We need a joint between a cast shoulder and the arm's tube that can be unbolted for repair. Ten a year.

The casting ends in a machined face 106 mm across, which is the datum. It has a centring bore of 86 mm, 4 mm deep, and twelve M4 threads, 10 mm deep, on a 96 mm circle. The aluminium tube, 86 mm outside and 80 mm inside, stands square to the face on the same axis and is glued on with epoxy, with a gap of 0.1 mm. Its end should be no more than 10 mm from the face. A cable and its plug pass through the middle. The shoulder's drive can load the joint with 150 Nm in bending or twist, and its brake with 220 Nm before it slips. The whole arm works in humid air.

One turned ring does both jobs: it centres on the casting and carries the tube. I cut it from thick 6061 tube, since the middle is empty anyway, and mask the bond and the pilot when it is anodised.

Toward the casting, a pilot 85.88 mm across and 3 mm long enters the bore without reaching its floor. The flange is 106 mm across and 8 mm thick, with twelve 4.5 mm holes. When the brake slips in bending, the hardest-loaded screw sees 4 × 220 / (12 × 0.096) = 760 N. The M4 heads just fit, 1.5 mm outside the tube.

Toward the tube, a spigot of 79.8 mm leaves the glue its 0.1 mm. It is 20 mm long, and the 19 mm behind its chamfer give about 4,800 mm² of bond. A twist of 220 Nm shears it at 1.2 MPa. Bending is twice as hard on it: 220 / (π × 0.0399² × 0.019) = 2.3 MPa at the worst spot, still far below the 15 MPa or so of a structural epoxy. A 1 mm chamfer keeps the tube from scraping the glue off. The bore is 72 mm, for the cable.

The part in OpenSCAD (millimetres):

```openscad
// Tube flange.

$fn = 192;

UPPER_TUBE = 86;
TUBE_WALL = 3;
LAP = 20;
BOND = 0.1;
TUBE_FLANGE_T = 8;
TUBE_PCD = 96;
TUBE_PILOT = 86;
SLIP = 0.12;

SHOULDER_NECK_D = 106;
CLEARANCE = 4.5;  // M4
TUBE_FLANGE_BORE = 72;

UPPER_LAP = UPPER_TUBE / 2 - TUBE_WALL - BOND;
PILOT_R = (TUBE_PILOT - SLIP) / 2;
eps = 0.6;

// (radius, z) corners
TUBE_FLANGE_OUTLINE = [
    [TUBE_FLANGE_BORE / 2, -3],
    [PILOT_R - 0.5, -3],
    [PILOT_R, -2.5],
    [PILOT_R, 0],
    [SHOULDER_NECK_D / 2, 0],
    [SHOULDER_NECK_D / 2, TUBE_FLANGE_T - 1],
    [SHOULDER_NECK_D / 2 - 1, TUBE_FLANGE_T],
    [UPPER_LAP, TUBE_FLANGE_T],
    [UPPER_LAP, TUBE_FLANGE_T + LAP - 1],
    [UPPER_LAP - 1, TUBE_FLANGE_T + LAP],
    [TUBE_FLANGE_BORE / 2, TUBE_FLANGE_T + LAP]
];

module circle_of(pcd, count, start = 0) {
    for (k = [0 : count - 1])
        rotate([0, 0, start + 360 * k / count])
            translate([pcd / 2, 0, 0])
                children();
}

module tube_flange_screws() {
    circle_of(TUBE_PCD, 12, 15)
        translate([0, 0, -eps])
            cylinder(d = CLEARANCE, h = TUBE_FLANGE_T + 2 * eps);
}

difference() {
    rotate_extrude()
        polygon(TUBE_FLANGE_OUTLINE);
    tube_flange_screws();
}
```
